Design the toothed wheel through which a chain binder's handle turns its barrel. Measure from the barrel's axis and the wheel's mid-plane.

- Barrel: a hard, straight-ridged seat, about 42.3 mm over the ridges and 22 mm long. The wheel must first pass along 41.7 mm of coated tube, and is then pressed on.
- Handle: its two cheeks leave a gap of 24 mm.
- Pawl: pivots 54 mm from the axis. Its two noses, 20 mm wide and rounded to 2.7 mm, work one at a time from opposite sides and reach in to a radius of 28.5 mm.
- Two radial pins, 6 mm across, pass through the wheel into the barrel at 4 mm either side of the mid-plane, 60° apart. Their heads end at a radius of 28 mm.
- Torque: 216 N·m, either way.
- The drive must gain on a 45° handle swing.
- Exposed to rain, salt and grit.
- Needed: 30,000 a year.

Twelve teeth give 30° steps, leaving 15° of the swing for lash. At about 31 mm radius, 216 N·m is 7 kN on one tooth. Over 5.2 × 20 mm that is 67 MPa of shear.

The flanks are parallel, so their push draws either nose inward. The teeth stand from 57 to 68 mm across, and the 28.5 mm root radius is where the noses bottom. Root rounds of 2.6 mm stay just under the nose's 2.7 mm, so the nose doesn't ride on them.

A hub 53 mm across and 23 mm wide runs between the cheeks with 0.5 mm a side and keeps the teeth off them. The bore is 42 mm: it clears the coated tube, while the barrel's ridges cut splines into it.

Investment casting in 42CrMo4 gives the teeth without cutting. The bore is machined and left soft, and only the teeth are hardened. Both pin holes fall in tooth gaps, with 4.5 mm of metal to the hub's face.

The part in CadQuery (millimetres):

```python
"""Ratchet wheel."""

import math

import cadquery as cq

STOP_AT = 4
TEETH, WHEEL_D, WHEEL_ROOT, WHEEL_W = 12, 68, 57, 20
TOOTH_W, ROOT_R, TIP_R = 5.2, 2.6, 0.8  # parallel flanks draw either nose in under load
HUB_D, HUB_W = 53, 23
WHEEL_BORE = 42
KEY_D = 6


def pin_plane(side):
    """Faces out along the pin hole on the +Z (1) or -Z (-1) side of the mid-plane, one tooth gap each way from +Y."""
    angle = math.radians(90 - side * 360 / TEETH)
    return cq.Plane(
        origin=(0, 0, side * STOP_AT),
        xDir=(0, 0, -1),
        normal=(math.cos(angle), math.sin(angle), 0),
    )


teeth = (
    cq.Workplane("XY")
    .polarArray(WHEEL_D * 3 / 8, 0, 360, TEETH)
    .box(WHEEL_D / 4, TOOTH_W, WHEEL_W)
)
wheel = (
    cq.Workplane("XY")
    .cylinder(WHEEL_W, WHEEL_ROOT / 2)
    .union(teeth)
    .edges("|Z")
    .filter(lambda e: e.Center().Length < WHEEL_D / 2)
    .fillet(ROOT_R)
    .edges("|Z")
    .filter(lambda e: e.Center().Length > WHEEL_D / 2)
    .fillet(TIP_R)
    .rotate((0, 0, 0), (0, 0, 1), 180 / TEETH)
)

wheel = (
    wheel.union(cq.Workplane("XY").cylinder(HUB_W, HUB_D / 2))
    .cut(cq.Workplane("XY").cylinder(HUB_W, WHEEL_BORE / 2))
)
for side in (1, -1):
    wheel = wheel.cut(cq.Workplane(pin_plane(side)).circle(KEY_D / 2).extrude(WHEEL_D))

result = wheel
```
